Behind the floating pad of a vacuum gripper sits one layer that pushes the pad out, lets it sink, and keeps 59 air ways apart. Datum: centre of the plate's front face.

1. Plate 42 × 30 mm, R0.8. A filter stack 41.2 × 29.2 × 0.5 mm lies on it, loose on the plate; its front is adhesive tape, which bonds to this layer.
2. The pad's back stands at 3 mm and must be able to sink 0.7 mm. Push at rest: about 30 N.
3. Air ways: columns at 4.5 mm from x = −18 to 18, rows at 4.1 mm from y = −12.3 to 12.3, with rows ±4.1 and ±12.3 shifted +0.5 in x and the others −0.5. The pad has a hollow nipple at each, 1 mm long, tapering from 2.2 to 1.8 mm.
4. Posts of 3.6 mm replace the air ways at (−14, ±8.2) and (13, ±8.2). A 1.5 mm pin stands at (6.25, 6.6).
5. With the pad off and the gripper face down, the stack must stay on.
6. Vacuum to −80 kPa; 1,000 a year.

One material can be spring and seal together if its cells are closed, so I choose soft EPDM sponge, die cut in two strokes. The pin's hole comes within 0.9 mm of three air holes, too close for the walls of two punches side by side, so it is punched second.

Over the filter stack there is 2.5 mm of room. A free thickness of 3.5 mm is squeezed 29 % at rest and 49 % when the pad has sunk 0.7 mm. At about 30 kPa over 1,040 mm² the rest force comes to some 30 N, to be confirmed on the actual sponge.

The air holes are 2 mm. The nipples enter easily at 1.8 mm and fill the hole at 2.2 mm, and vacuum draws the foam tighter on them.

At the posts the holes are 3.4 mm, 0.2 mm under size, so the foam grips and keeps the stack on while the pad is away. The pin gets a free 1.8 mm hole. The outline equals the plate's, so the rim closes over the edge of the stack.

The part in CadQuery (millimetres):

```python
"""Foam layer. The pad's cushion and return spring, and the seal between the air ways; its rim closes over the filter stack's edge.

Drawn free, with its back at Z = 0 on the plate's face; in place the filter stack sinks 0.5 mm into its back, and the pad 0.5 mm into its front.
"""

import cadquery as cq

LENGTH, WIDTH, CORNER_R = 42, 30, 0.8
COLUMNS, ROWS = 9, 7
PITCH_X, PITCH_Y, STAGGER = 4.5, 4.1, 1
SCREW_COLUMNS, SCREW_ROWS = (1, 7), (1, 5)
KEY_X, KEY_Y = 6.25, 6.6
KEY_HOLE_D = 1.8
POST_D = 3.6
FOAM_T = 3.5  # free thickness: squeezed 29% between the filter stack and the pad, and 49% at the end of the pad's stroke
FOAM_HOLE_D = 2
FOAM_GRIP = 0.2  # on each post: it keeps the filter stack in place while the pad is changed


def place(column, row):
    return (column - (COLUMNS - 1) / 2) * PITCH_X + (-1) ** row * STAGGER / 2, (row - (ROWS - 1) / 2) * PITCH_Y


SCREWS = [place(c, r) for r in SCREW_ROWS for c in SCREW_COLUMNS]
CELLS = [place(c, r) for r in range(ROWS) for c in range(COLUMNS) if place(c, r) not in SCREWS]
KEY = (KEY_X, KEY_Y)

foam = (
    cq.Workplane("XY")
    .box(LENGTH, WIDTH, FOAM_T, centered=(True, True, False))
    .edges("|Z")
    .fillet(CORNER_R)
    .faces(">Z")
    .workplane()
    .pushPoints(CELLS)
    .hole(FOAM_HOLE_D)
    .pushPoints([KEY])
    .hole(KEY_HOLE_D)
    .pushPoints(SCREWS)
    .hole(POST_D - FOAM_GRIP)
)

result = foam
```
